The outer part of an aircraft's wing thins from 32 mm at 1,090 mm from the root, where the 25 mm square main spar ends, to 24 mm at 1,600 mm, where a winglet is bonded on. A lighter member has to take over the bending there: about 30 N m at the main spar's end at 2 g, falling towards the tip. It is bonded to the main spar's flat rear face and to the winglet's socket, inside skins of 1 mm.

Carrying the 25 mm tube to the tip would not work: the wing leaves only 22 mm between its skins there. A 14 mm square tube with a 1 mm wall fits with room for the foam around it.

Its section modulus is about 193 mm³, so 30 N m gives 155 MPa, which suits drawn 7075-T6. The flat sides make the joint simple. The tube begins 945 mm from the root and lies along the main spar for 145 mm, so load passes through a long bond line and neither tube is drilled there.

It ends at 1,600 mm, flush with the wing's tip, and the winglet's tongue grips its last 12 mm. Both ends are sawn square, and there is nothing else to machine.

CAD program (CadQuery, mm):

```python
"""Outer spar."""

import cadquery as cq

WING_L = 1600
SPAR_R = 2
OUTER_SPAR = 14
OUTER_WALL = 1
OUTER_FROM = 945


def length_of(size, radius, y0, y1):
    """A rounded square bar, drawn in x and z, from y0 to y1."""
    return (
        cq.Workplane("XZ", origin=(0, y0, 0))
        .rect(size, size)
        .extrude(-(y1 - y0))
        .edges("|Y")
        .fillet(radius)
    )


size = OUTER_SPAR
wall = OUTER_WALL
y0 = OUTER_FROM
y1 = WING_L

bore = length_of(size - 2 * wall, SPAR_R - wall, y0, y1)

result = length_of(size, SPAR_R, y0, y1).cut(bore)
```
